Flip cover for a child's straw bottle, which also hangs from it. Datum: lid's deck top, on axis, y forward.

- Hinge: 3 mm pin, 24 long, one end knurled to 3.1, at y −31, z 5, through a 12.2 wide lid knuckle of 5.7 radius. A spring leg, top at z 0.75, lifts from below as far as y −21.7.
- Latch: hook 6 wide, underside z 3.5, tip y 36.3. It is pushed aside on closing.
- Lid: centring lip 59.4 across; wall 33.4 from the axis, where the cover rests open at 180°.
- To seal when shut: soft spout, top z 16, 8.5 across, bore 5.5, at (0, 13.5); vent, top z 6.5, mouth 2, at (−10.5, 6.5).
- Handle: rubber stem 10.6 × 4.8 through the crown, pulling up 90 N through a 23 × 10 flange that bears on the ceiling, its underside at z 16.5.

Drops of 1 m, 95 °C washing, 100,000 a year.

The cover takes drops and carries the bottle, so I mould it in tough clear copolyester, of a grade that keeps its shape at 95 °C as plain PETG doesn't, with an even 2 mm wall, 64 mm across, with its top at z 24.2. It has an arched crown, with a slot 0.4 mm smaller than the stem each way.

Two ears take the pin in 3 mm holes, and its knurl bites into one of them. At the front a catch 8 mm wide reaches 1.4 mm under the hook. Its sloped underside pushes the hook aside on closing. The rim stays 0.5 mm above the lid, so the cover can be pressed down past the latch.

From the ceiling hang a collar that presses 1.4 mm into the spout, and a rod whose point finds the vent's mouth and plugs it. A rib at the back rests on the spring's leg, and gussets tie it to the ears and heel. The heel has a flat face 2.4 mm ahead of the pin, which lands on the lid's wall at 180°.

CAD program (FreeCAD, mm):

```python
"""Dome."""

import FreeCAD as App
import Part
from FreeCAD import Vector
from math import atan2, cos, pi, radians, sin, sqrt, tan

DRAFT, PLAY = 1, 0.3
LID_R = 33.4
HINGE_Y = -31
HINGE_Z = 5
HINGE_W = 24
HINGE_PIN_D = 3
KNUCKLE_W = 12.2
EAR_R = 4.5
BAND_R = 5.7
HEEL_W = 4.6
HEEL_Y = LID_R + HINGE_Y
HEEL_H = 9
WIRE = 0.5
LEG_DROP = 3.5
LEG_BEND = 1
DOME_R, DOME_H, DOME_T, SIDE_R, CROWN_R = 32, 24.2, 2, 20, 45
WALL_Y, WALL_Z, RIB_T, RIB_W, ROD_X, ROD_D = 6.5, 8, 1.1, 16, 10.5, 2.6
RIM_GAP, RIB_Y, GUSSET_X = 0.5, 8, (1.6, 7.2)  # the rim's gap lets the dome be pressed past the latch
RING_D = 4.8
STEM_W = 10.6
SPOUT_Y = 13.5
SPOUT_H = 16
VENT_H = 6.5
SPOUT_BORE = 5.5
STRETCH = 0.2
SPOUT_SQUEEZE, VENT_SQUEEZE, CONE_H = 1.4, 0.8, 1.5  # how far the shut dome presses into them; the point of the vent's rod
PIVOT_Y = 36.8
PIVOT_Z = -3.5
HOOK_Z = 7
CATCH_TIP = 0.9
CATCH_W = 8
HINGE = Vector(0, HINGE_Y, HINGE_Z)


def outline(points):
    """A closed wire through the points."""
    return Part.makePolygon(points + points[:1])


def across(corners, start, end, origin=HINGE):
    """A solid from x = start to x = end with the corners (y, z) of its section, counted from the origin."""
    section = outline([origin + Vector(start, y, z) for y, z in corners])
    return Part.Face(section).extrude(Vector(end - start, 0, 0))


def turned(*corners):
    """A solid about Z from the corners (r, z) of its half section."""
    section = outline([Vector(r, 0, z) for r, z in corners])
    return Part.Face(section).revolve(Vector(0, 0, 0), Vector(0, 0, 1), 360)


def hanging(x, y, z, length, width):
    """A rectangular rib with its foot at z, widening upward by half a degree a side."""
    grow = 2 * DOME_H * tan(radians(0.5))
    ends = []
    for height, more in ((0, 0), (DOME_H, grow)):
        l, w = (length + more) / 2, (width + more) / 2
        ends.append(outline([Vector(x + i * l, y + j * w, z + height) for i, j in ((-1, -1), (1, -1), (1, 1), (-1, 1))]))
    return Part.makeLoft(ends, True, True)


def dome_form(inset=0):
    """The dome as a solid, or with inset = DOME_T the room in it."""
    lean = atan2(0.6, 35)  # of the side wall
    foot = DOME_R - inset + 0.1 - (RIM_GAP + 5) * tan(lean)
    crown_z = DOME_H - CROWN_R
    side_r, reach = SIDE_R - inset, CROWN_R - SIDE_R

    # centre of the shoulder's arc, which touches both the wall and the crown
    out = foot * cos(lean) + (RIM_GAP - crown_z) * sin(lean) - side_r
    up = sqrt(reach**2 - out**2)
    x = out * cos(lean) - up * sin(lean)
    z = crown_z + out * sin(lean) + up * cos(lean)
    turn = atan2(z - crown_z, x)  # angle at which the arcs meet

    def shoulder(angle):
        return Vector(x + side_r * cos(angle), 0, z + side_r * sin(angle))

    def crown(angle):
        return Vector((CROWN_R - inset) * cos(angle), 0, crown_z + (CROWN_R - inset) * sin(angle))

    centre, rim_end = Vector(0, 0, RIM_GAP), Vector(foot, 0, RIM_GAP)
    wall_end, meeting, peak = shoulder(lean), crown(turn), Vector(0, 0, DOME_H - inset)
    section = Part.Wire([
        Part.LineSegment(centre, rim_end).toShape(),
        Part.LineSegment(rim_end, wall_end).toShape(),
        Part.Arc(wall_end, shoulder((lean + turn) / 2), meeting).toShape(),
        Part.Arc(meeting, crown((turn + pi / 2) / 2), peak).toShape(),
        Part.LineSegment(peak, centre).toShape(),
    ])
    return Part.Face(section).revolve(Vector(0, 0, 0), Vector(0, 0, 1), 360)


def ear():
    """The dome's right ear."""
    inner, outer = KNUCKLE_W / 2, HINGE_W / 2
    round_r = 1.6
    lean = atan2(0.3, EAR_R)  # of the outer face
    round_x = outer - 0.2 - round_r * tan((pi / 2 - lean) / 2)

    def point(x, r):
        return HINGE + Vector(x, -r, 0)

    def rounding(angle):
        return point(round_x + round_r * cos(angle), EAR_R - round_r + round_r * sin(angle))

    start, shoulder, end = point(inner, 0), point(inner, EAR_R), point(outer + 0.1, 0)
    section = Part.Wire([
        Part.LineSegment(start, shoulder).toShape(),
        Part.LineSegment(shoulder, rounding(pi / 2)).toShape(),
        Part.Arc(rounding(pi / 2), rounding((pi / 2 + lean) / 2), rounding(lean)).toShape(),
        Part.LineSegment(rounding(lean), end).toShape(),
        Part.LineSegment(end, start).toShape(),
    ])
    return Part.Face(section).revolve(HINGE, Vector(1, 0, 0), 360)


def notch():
    """The dome's gap for the knuckle; its edge lies on the lid's wall when open."""
    width = KNUCKLE_W + 2 * PLAY
    foot = BAND_R + PLAY + 0.4
    top = foot - 7 / tan(radians(86.7))
    side = Part.makeCylinder(BAND_R + PLAY, 2 * width, HINGE - Vector(width, 0, 0), Vector(1, 0, 0))
    side = side.fuse(across([(-foot, -7), (foot, -7), (top, 0), (-top, 0)], -width, width))
    side = side.fuse(
        across([(HEEL_Y, 0), (HEEL_Y + 0.1, HEEL_H), (-BAND_R, HEEL_H), (-BAND_R, 0)], -width, width)
    )
    # two drafted sides that are width apart at the deck
    section = outline([
        Vector(s * (width / 2 - z * tan(radians(DRAFT))), -50, z) for s, z in ((1, -2), (1, 18), (-1, 18), (-1, -2))
    ])
    drafted = Part.Face(section).extrude(Vector(0, 100, 0))
    return side.common(drafted).removeSplitter()


def dome_ribs():
    """All that hangs from the dome's ceiling."""
    wall = hanging(0, WALL_Y, WALL_Z, 2 * ROD_X, RIB_T)  # splash wall
    ribs = []
    top = WALL_Z + DOME_H
    rod = turned((0, WALL_Z), (ROD_D / 2, WALL_Z), (ROD_D / 2 + 0.25, top), (0, top))
    ribs.append(rod.translated(Vector(ROD_X, WALL_Y, 0)))
    z = VENT_H - VENT_SQUEEZE - CONE_H  # the longer rod plugs the vent, and its point finds the mouth
    rod = turned((0, z), (0.3, z), (ROD_D / 2, z + CONE_H), (ROD_D / 2 + 0.2, DOME_H), (0, DOME_H))
    ribs.append(rod.translated(Vector(-ROD_X, WALL_Y, 0)))
    bore, z = SPOUT_BORE / 2 + 0.2, SPOUT_H - SPOUT_SQUEEZE  # collar that shuts the spout
    collar = turned((bore, z), (bore + RIB_T, z), (bore + RIB_T + 0.15, DOME_H), (bore - 0.15, DOME_H))
    ribs.append(collar.translated(Vector(0, SPOUT_Y, 0)))
    # rib that the spring's live leg lifts
    foot = WIRE / 2 - LEG_DROP - LEG_BEND
    ribs.append(
        across(
            [(RIB_Y, foot), (RIB_Y + RIB_T, foot), (RIB_Y + RIB_T + 0.2, 16), (RIB_Y - 0.2, 16)],
            -RIB_W / 2,
            RIB_W / 2,
        )
    )
    for x in (KNUCKLE_W / 2, 1.6 - HINGE_W / 2):  # webs from the ears up to the wall
        ribs.append(
            across(
                [(1.5, 0), (EAR_R - 0.05, 0), (EAR_R + 0.1, 9), (1.5, 9)],
                x,
                x + (HINGE_W - KNUCKLE_W) / 2 - 1.6,
            )
        )
    for x in GUSSET_X:  # gussets that tie ears and heel to that rib
        for side in (-1, 1):
            ribs.append(hanging(side * x, HINGE_Y + 5.8, HINGE_Z - 3, RIB_T, 5.6))
    return wall.multiFuse(ribs).common(dome_form(DOME_T / 2))


tip, top, root = PIVOT_Y + CATCH_TIP, PIVOT_Z + HOOK_Z - 0.05, DOME_R - 1.4
half = (STEM_W - RING_D) / 2  # from the middle of the stem to the centres of its round ends

# rim round the ring's stem
flare = 1.6 * tan(radians(30))
r, z = RING_D / 2 + 1.3, DOME_H + 0.1 - 1.6
rim = across([(-r - flare, z), (r + flare, z), (r, z + 1.6), (-r, z + 1.6)], -half, half, Vector(0, 0, 0))
rim_ends = []
for x, angle in ((half, -90), (-half, 90)):
    centre = Vector(x, 0, z)
    rim_end = Part.makeCone(r + flare, r, 1.6, centre, Vector(0, 0, 1), 180)
    rim_ends.append(rim_end.rotated(centre, Vector(0, 0, 1), angle))
rim = rim.multiFuse(rim_ends).removeSplitter()

# heel, which lands flat on the lid's wall
heel = across(
    [(HEEL_Y + 0.01, BAND_R), (HEEL_Y + 1, BAND_R), (HEEL_Y + 2.6, HEEL_H + 0.2), (HEEL_Y + 0.05, HEEL_H)],
    -HEEL_W / 2,
    HEEL_W / 2,
)

# catch, with a lead-in beneath and a round root
catch = across(
    [(root, RIM_GAP), (tip - 1.8, RIM_GAP), (tip, top - 0.6), (tip, top), (DOME_R + 0.2, top), (root, top + 2.5)],
    -CATCH_W / 2,
    CATCH_W / 2,
    Vector(0, 0, 0),
)
corner = Vector(0, DOME_R + 0.2, top)
catch = catch.makeFillet(1.5, [e for e in catch.Edges if e.CenterOfMass.distanceToPoint(corner) < 0.01])

# slot that grips the stem
r, z = RING_D / 2 - STRETCH, DOME_H + 1
slot = Part.Wire([
    Part.LineSegment(Vector(-half, -r, z), Vector(half, -r, z)).toShape(),
    Part.Arc(Vector(half, -r, z), Vector(half + r, 0, z), Vector(half, r, z)).toShape(),
    Part.LineSegment(Vector(half, r, z), Vector(-half, r, z)).toShape(),
    Part.Arc(Vector(-half, r, z), Vector(-half - r, 0, z), Vector(-half, -r, z)).toShape(),
])
slot = Part.Face(slot).extrude(Vector(0, 0, -DOME_T - 2))

pin_l = HINGE_W + 0.4
pin = Part.makeCylinder(HINGE_PIN_D / 2, pin_l, HINGE - Vector(pin_l / 2, 0, 0), Vector(1, 0, 0))

dome = dome_form().fuse(rim).cut(dome_form(DOME_T))
dome = dome.fuse(dome_ribs()).removeSplitter()
dome = dome.fuse(ear())
dome = dome.fuse(ear().mirror(Vector(0, 0, 0), Vector(1, 0, 0)))
dome = dome.cut(notch())
dome = dome.fuse(heel).fuse(catch)
dome = dome.cut(slot).cut(pin)

result = dome.removeSplitter()
Part.show(result)
```
